- A round trim panel on a robot's wrist, about a key that people press. It is seen from close by.
- It lies in a round recess, 47.3 mm across at its floor and 1.3 mm deep. Heights count from that floor.
- The key in the middle is 20 × 11 mm with round ends. Its top is at 3.3 mm and may stand out of the panel by less than 0.5 mm.
- Four windows pierce the floor between 19 and 21 mm from the centre. The panel must shut them against splashes.
- A stub 2.1 mm thick and 1.3 mm high stands on the floor, 7.3 mm from the centre, square to the key's length.
- Needed: 1,000 a year.

Rim and key set two heights: 1.3 mm at the edge, to lie flush with the recess, and 3.3 mm in the middle. A shallow dome joins them. A solid dome would sink as it cools, so the back is hollowed to 2.2 mm. The wall then runs from about 1.2 mm beside the key to 2.2 mm where the land begins, and the stub stands free in the hollow.

A flat land 6 mm wide is left round the edge for bonding. It starts 17.5 mm from the centre and ends at 23.5 mm, so 2.5 mm of bond lies outside the windows and keeps splashes out there. Another 1.5 mm lies inside them, and stops a splash that enters by the gap round the key and runs through the hollow. A land of 4 mm would start 19.5 mm from the centre, 0.5 mm beyond the windows' inner edge, and leave them open to the hollow. The disc is 47 mm across, which leaves 0.15 mm a side in the recess. The key's opening has 0.2 mm all round, more than the disc can shift. But nothing stops the round disc from turning, and 2.5° would make the key rub, so a gauge in the key's place must hold the disc while the bond sets.

Injection moulded ABS, fed from the back so that no gate shows, then painted.

The part in CadQuery (millimetres):

```python
"""Button panel."""

import math

import cadquery as cq

PANEL = 47
PANEL_THICK = 1.3
PANEL_DOME = 2
PANEL_LAND, PANEL_HOLLOW = 6, 2.2  # width of the land that is bonded to the recess's floor on both sides of the windows, and height of the hollow in the middle
BUTTON = (20, 11)


def dome_middle(top, edge):
    """Middle of the arc that leaves the top level and ends at the edge."""
    width, drop = edge[0] - top[0], top[1] - edge[1]
    radius = (width**2 + drop**2) / (2 * drop)
    angle = math.atan2(drop, width)
    return (top[0] + radius * math.sin(angle), top[1] - radius * (1 - math.cos(angle)))


def panel_hollow():
    top, land = (0, PANEL_HOLLOW), (PANEL / 2 - PANEL_LAND, 0)
    return (
        cq.Workplane("XZ")
        .moveTo(*top)
        .threePointArc(dome_middle(top, land), land)
        .lineTo(0, 0)
        .close()
        .revolve(360, (0, 0), (0, 1))
    )


top, edge = (0, PANEL_THICK + PANEL_DOME), (PANEL / 2 - 0.05, PANEL_THICK)
panel = (
    cq.Workplane("XZ")
    .moveTo(*top)
    .threePointArc(dome_middle(top, edge), edge)
    .lineTo(PANEL / 2, 0)
    .lineTo(0, 0)
    .close()
    .revolve(360, (0, 0), (0, 1))
    .cut(panel_hollow())
)

button_window = (
    cq.Workplane("XY")
    .slot2D(BUTTON[0] + 2 * 0.2, BUTTON[1] + 2 * 0.2, 90)
    .extrude(PANEL_THICK + PANEL_DOME)
)

result = panel.cut(button_window)
```
